- Base of a 58 g two-wheeled toy robot: it runs the wheel axle and carries the motor and a mast.
- Datum: on the axle's centre line, midway between the two side faces; x along the axle, y to the rear, z up.
- Axle: 3 mm steel journal, up to 1,360 rpm, carrying up to 0.6 N. Thrust washers 6 mm across bear on side faces at x = ±12.
- Motor seat: a flat stack 24 × 9 mm on a top face at z = 6.7, held by an M2 screw at x = 7.5, y = 0. The motor on it drives the axle through spur gears at 13.7 mm centres, which may come out 0.1 mm less to 0.2 mm more.
- Mast foot: a flat tongue 21.5 mm wide and 1 mm thick, slid in from the rear with its underside at z = −3.3. An 8 mm M2 standoff at x = 0, y = −7 ties it up to the underside of the top.
- The floor is at z = −12.3; keep 4 mm clear.
- Dry rooms; 1,000 a year.

The neighbours ask for a flat top, two upright walls 24 mm over their outer faces and a ledge inside each wall. PVC cable trunking laid open side down has all three, so the part is a 20.5 mm length, sawn, parted on the mill and drilled, with no tool to pay for.

The walls are 1 mm thick and step inward at the bottom. The steps' upper faces lie at z = −3.3 and take the tongue, which has 0.25 mm each side between walls 22 mm apart. The lid hooks stay on below the steps and end at z = −6, clear of the floor.

Both axle holes are 3.1 mm, on one line. A countersink to 3.7 mm clears the edge and leaves 0.7 mm of bearing length. Even with the whole 0.6 N on one wall the pressure is 0.6 / (3 × 0.7) = 0.29 MPa. At 1,360 rpm the journal rubs at π × 3 × 1,360 / 60 = 214 mm/s, and with a friction of 0.4 that makes 0.4 × 0.6 × 0.214 = 0.05 W of heat. Even if only the 22 mm of journal between the walls sheds it, π × 3 × 22 = 207 mm² at 10 W/m²K, the rise is 0.05 / (10 × 0.000207) = 24 °C. PVC softens near 75 °C, so plain PVC will do as far as heat goes. Its wear is untested; it lets the motor down toward the axle, so run a robot and measure the holes. Two 2.2 mm holes in the deck pass the M2 screws.

The gear centres add up from the top's height, two 1 mm seat layers and half the 10 mm motor: 6.7 + 2 + 5 = 13.7 mm. The journal can shift (3.1 − 3) / 2 = 0.05 mm either way in its holes, which leaves 0.05 mm less to 0.15 mm more for all the rest. Two extruded layers can vary by more than that, so measure them for each batch and drill the axle holes 8.7 to 8.8 mm below the stack's upper face. That leaves the motor 0.05 mm either way.

The model, in CadQuery:

```python
"""Chassis."""

import cadquery as cq

PVC = 1  # wall of the trunking, and each layer of the motor seat
M2_CLEAR = 2.2
BEARING_D, BEARING_MOUTH = 3.1, 3.7  # drilled through both walls of the chassis in one pass, and countersunk
MODULE = 0.5
PINION_SHIFT = 0.4
PINION_TEETH, GEAR_TEETH = 10, 44
CENTRES = MODULE * ((PINION_TEETH + GEAR_TEETH) / 2 + PINION_SHIFT)  # contact ratio 1.4; it stays over 1, and the teeth run free, from 0.1 closer to 0.2 wider
MOTOR_FLATS = 10
CHASSIS_W, CHASSIS_H, CHASSIS_L, CHASSIS_FRONT = 24, 11, 20.5, -11
OPENING, HOOK_H, HOOK_T, BARB_OUT, BARB_H = 19, 1.7, 0.8, 0.7, 0.8  # the walls step in, and end in the hooks that the lid snaps over
SEAT_LAYERS = 2
SEAT_HOLE_X = 7.5
DECK = CENTRES - MOTOR_FLATS / 2 - SEAT_LAYERS * PVC
LEDGE = DECK - CHASSIS_H + PVC  # the mast's foot lies on the walls' steps
MAST_HOLE_Y = -7
HOOK_TIP = LEDGE - PVC - HOOK_H
TRUNKING_SIDE = [(CHASSIS_W / 2, DECK), (CHASSIS_W / 2, LEDGE - PVC), (OPENING / 2 + HOOK_T, LEDGE - PVC), (OPENING / 2 + HOOK_T, HOOK_TIP + BARB_H), (OPENING / 2 + HOOK_T + BARB_OUT, HOOK_TIP + BARB_H),
                 (OPENING / 2 + HOOK_T, HOOK_TIP), (OPENING / 2, HOOK_TIP), (OPENING / 2, LEDGE), (CHASSIS_W / 2 - PVC, LEDGE), (CHASSIS_W / 2 - PVC, DECK - PVC)]
TRUNKING = [*((-x, z) for x, z in TRUNKING_SIDE), *TRUNKING_SIDE[::-1]]

chassis = cq.Workplane("XZ", origin=(0, CHASSIS_FRONT, 0)).polyline(TRUNKING).close().extrude(-CHASSIS_L)
for side in ("<X", ">X"):
    chassis = (
        chassis.faces(side).workplane(origin=(0, 0, 0))
        .cskHole(BEARING_D, BEARING_MOUTH, 90, depth=2 * PVC)  # the axle's two plain bearings
    )
chassis = (
    chassis.faces(">Z").workplane(origin=(0, 0, 0))
    .pushPoints([(0, MAST_HOLE_Y), (SEAT_HOLE_X, 0)])
    .hole(M2_CLEAR, PVC)
)

result = chassis
```
